Driven at 17,000 rpm, anticlockwise about z, this impeller pushes air toward −z through a round duct, as the first stage of a 40 mm fan. Its datum is the motor's axis at a plane 0.5 mm below the mouth of the rotor cup: the cup is 17.6 mm across, closed at z 18 by a 1 mm thick top with two 2.1 mm holes 10 mm apart, the duct's bore is 35.7 mm at z 0 and widens by 0.6° a side up to z 18, the fixed motor parts end at z −0.5, and the duct's mouth is at z 22. It must run true on the cup and allow balancing after fitting, in air up to 55 °C and flame class V-0; the yearly need is 100,000.

At 35 mm across the blade tips move at 31 m/s and clear the duct by about 0.36 to 0.54 mm. Even a free ring at that speed would see only 1550 × 31² = 1.5 MPa, so stiffness and accuracy decide the material: PBT-GF30 V0.

Five blades each wrap 48° of their 72° share. Nothing overlaps along the axis, and a plain two-plate mould can open. Under each blade the hub's draft is reversed and the parting leans 5°, so that the mould halves shut without scraping.

Six tapered ribs inside the hub are crushed by up to 0.04 mm near the cup's closed end and centre it despite mould tolerance; adhesive then holds it. Two 2 mm pegs drive through the cup's holes. They are 0.7 mm long, so they end within its 1 mm top.

Ten pockets, 0.6 mm deep, in the hub's end take balancing putty.

The part in CadQuery (millimetres):

```python
"""Inlet impeller."""

import cadquery as cq
from math import cos, radians, sin, tan

HUB_D = 21
CUP_D = 17.6
PEG_D = 2
PEG_L = 0.7
PEG_PITCH = 10
IMPELLER_D = 35
IMPELLER_L = 19.5
HUB_TOP = 1.5
HUB_DRAFT = 1
HUB_RIBS, HUB_RIB_D, CRUSH, POCKETS, POCKET_R, POCKET = 6, 1.4, 0.04, 10, 6.8, (1.4, 2.6, 0.6)
BLADE_ROOT, BLADE_TIP, CAMBER, BLADE_START = 2.5, 1.7, 0.35, 65  # thicknesses along the axis
SHUT_OFF = 5  # lean of the mould's parting beside each blade
INLET_BLADES = dict(count=5, wrap=48, lead_z=16.2, trail_z=0.2)


def polar(r, angle):
    return r * cos(radians(angle)), r * sin(radians(angle))


def blade_stations(wrap, lead_z, trail_z, **_):
    """(angle, height) from leading to trailing edge; the camber steepens the blade on the way."""
    return [(-wrap * s, lead_z + (trail_z - lead_z) * s * (1 - CAMBER + CAMBER * s)) for s in (0, 0.25, 0.5, 0.75, 1)]


def radial_section(angle, *points):
    """Closed outline through (radius, height) points in the half-plane at an angle."""
    return cq.Wire.makePolygon([cq.Vector(*polar(r, angle), z) for r, z in points], close=True)


def blade_loft(blades, under=False):
    """One blade, lofted through radial sections; or all that lies under its middle, with leaning sides for the mould to shut on."""
    root, tip, lean = HUB_D / 2 - 0.8, IMPELLER_D / 2 + 0.5, tan(radians(SHUT_OFF))
    stations = blade_stations(**blades)
    sections = []
    for angle, z in stations:
        if under:
            points = (root, -1), (tip + (z + 1) * lean, -1), (tip, z), (root, z)
        else:
            points = (root, z - BLADE_ROOT / 2), (tip, z - BLADE_TIP / 2), (tip, z + BLADE_TIP / 2), (root, z + BLADE_ROOT / 2)
        sections.append(radial_section(angle, *points))
    blade = cq.Workplane(obj=cq.Solid.makeLoft(sections))
    if under:  # a wedge below the blade's high edge
        angle, z = stations[0]
        outline = radial_section(angle, (root, -1), (tip + (z + 1) * lean, -1), (tip, z), (IMPELLER_D / 2, z - BLADE_TIP / 2), (root, z - BLADE_ROOT / 2))
        direction = cq.Vector(*polar(lean, angle + 90), -1)
        blade = blade.union(cq.Workplane(obj=cq.Solid.extrudeLinear(outline, [], direction * (z + 1))))
    return blade


blades = INLET_BLADES

depth, lean = IMPELLER_L - HUB_TOP, IMPELLER_L * tan(radians(HUB_DRAFT))
blade = blade_loft(blades).intersect(cq.Workplane().circle(IMPELLER_D / 2).extrude(IMPELLER_L))
# under a blade the hub is drafted the other way
pad = blade_loft(blades, under=True).intersect(
    cq.Workplane(obj=cq.Solid.makeCone(HUB_D / 2 + 0.05, HUB_D / 2 + 0.05 + lean, IMPELLER_L))
)

seat = CUP_D / 2 + 0.03
wheel = (
    cq.Workplane("XZ")
    .polyline([
        (seat + depth * tan(radians(HUB_DRAFT)), 0),
        (HUB_D / 2, 0),
        (HUB_D / 2 - lean, IMPELLER_L),
        (0, IMPELLER_L),
        (0, depth),
        (seat, depth),
    ])
    .close()
    .revolve(360, (0, 0, 0), (0, 1, 0))
    .edges(">Z")
    .fillet(2)
)
for tool in (blade, pad):
    for i in range(blades["count"]):
        wheel = wheel.union(tool.rotate((0, 0, 0), (0, 0, 1), BLADE_START + i * 360 / blades["count"]))

# driving pegs, which end within the cup's top
pegs = (
    cq.Workplane(origin=(0, 0, depth))
    .pushPoints([(-PEG_PITCH / 2, 0), (PEG_PITCH / 2, 0)])
    .circle(PEG_D / 2)
    .extrude(-PEG_L)
)
# crush ribs centre the hub on the cup
ribs = (
    cq.Workplane(origin=(0, 0, depth))
    .polarArray((CUP_D + HUB_RIB_D) / 2 - CRUSH, 0, 360, HUB_RIBS)
    .circle(HUB_RIB_D / 2)
    .extrude(0.5 - depth, taper=0.5)
)
# for balancing putty, which also goes between the ribs
pocket = cq.Workplane().box(*POCKET, centered=(True, True, False)).edges("|Z").fillet(0.4).solids().val()
pockets = (
    cq.Workplane(origin=(0, 0, IMPELLER_L - POCKET[2]))
    .polarArray(POCKET_R, 0, 360, POCKETS)
    .eachpoint(lambda loc: pocket.moved(loc), True)
)

result = wheel.union(pegs).union(ribs).cut(pockets)
```
